This is the top half of a 120 mm ball that rolls on its outside, with a mechanism inside that people must see. Heights are from the ball's centre.

- Lower half: meets you at height 0. Its lip stands inside you up to 5 mm, with an M116 × 1 male thread from 1.5 mm up.
- Bearing disc: bonded inside you on a 46.94 mm spigot whose end face is at 52.8 mm. It must run true to the thread. Its 32 mm boss reaches 55.4 mm.
- A pin on the axis can rise to 56.9 mm. Other inner parts reach 56.5 mm from the centre.
- Seam tape 2.2 mm wide and 0.15 mm thick lies across the joint, flush with the ball.

You also balance heavy parts low in the ball, so weigh 55 to 60 g. The ball's 5 N may rest on any point. Dry laboratory use. Three a year.

The half must be clear, tough and true, and three a year pay for no mould. I turn it from polycarbonate rod and polish it.

The weight sets the wall. At 2.2 mm a hemisphere is 48 cm³, about 58 g; at 1.5 mm it would be only 40 g.

The disc's seat is a 47 mm bore, 1.5 mm deep, in a land left standing inside the wall. Its corner lies on the 57.8 mm inner radius, so the wall behind it keeps its 2.2 mm. A 1.5 mm ledge stops the spigot at 52.8 mm. A flat at the pole, 57.1 mm up, clears the pin.

The thread runs from 1 to 5 mm, behind a plain mouth that guides the lip in. A run-out groove above it ends at 6.5 mm and leaves 1.55 mm of wall. Half of a 2.4 mm groove, 0.15 mm deep, sinks the tape.

CAD program (CadQuery, mm):

```python
"""Upper shell."""

import math
import cadquery as cq

LEAD = 0.3  # lead-in chamfer on the mouth and on the disc's seat
M116 = 116
BALL_R = 60
UPPER_R = 57.8
LIP_H = 5
RELIEF_W = 1.5
RIM_RELIEF = 116.2
MOUTH_H = 1
DISC_SEAT = (47, 52.8)
SEAT_H, SEAT_LEDGE, POLE_FLAT = 1.5, 1.5, 18
TAPE_T = 0.15
REBATE_W = 2.4  # sinks the tape flush with the rolling surface


def sphere_r(radius, z):
    """Radius of a sphere's section at height z; also the height at a section's radius."""
    return math.sqrt(radius**2 - z**2)


def arc_mid(start, end):
    """Middle of the arc about the ball's centre from start to end."""
    x, z = start[0] + end[0], start[1] + end[1]
    scale = math.hypot(*start) / math.hypot(x, z)
    return x * scale, z * scale


def seat_corners(radius, seat):
    """The stepped seat inside the shell, as (r, z) from the sphere to the sphere."""
    r, mouth, inner = seat[0] / 2, seat[1] - SEAT_H, seat[0] / 2 - SEAT_LEDGE
    return [(sphere_r(radius, mouth), mouth), (r + LEAD, mouth), (r, mouth + LEAD), (r, seat[1]), (inner, seat[1]), (inner, sphere_r(radius, inner))]


thread_r, relief_r, top = M116 / 2, RIM_RELIEF / 2, LIP_H + RELIEF_W
rim = [(relief_r + LEAD, 0), (relief_r, LEAD), (relief_r, MOUTH_H), (thread_r, MOUTH_H), (thread_r, LIP_H), (relief_r, LIP_H),
       (relief_r, top), (sphere_r(UPPER_R, top), top)]
step, flat = seat_corners(UPPER_R, DISC_SEAT), (POLE_FLAT / 2, sphere_r(UPPER_R, POLE_FLAT / 2))

# the tape's rebate, from the equator up to its shoulder
floor_r, shoulder = BALL_R - TAPE_T, REBATE_W / 2
pole = (0, BALL_R)
rebate_start = (floor_r, 0)
rebate_outer = (sphere_r(BALL_R, shoulder), shoulder)
rebate_inner = (sphere_r(floor_r, shoulder), shoulder)

result = (
    cq.Workplane("XZ")
    .polyline([rebate_start] + rim)
    .threePointArc(arc_mid(rim[-1], step[0]), step[0])
    .polyline(step[1:], includeCurrent=True)
    .threePointArc(arc_mid(step[-1], flat), flat)
    .lineTo(0, flat[1])
    .lineTo(*pole)
    .threePointArc(arc_mid(pole, rebate_outer), rebate_outer)
    .lineTo(*rebate_inner)
    .threePointArc(arc_mid(rebate_inner, rebate_start), rebate_start)
    .close()
    .revolve(360, (0, 0, 0), (0, 1, 0))
)
```
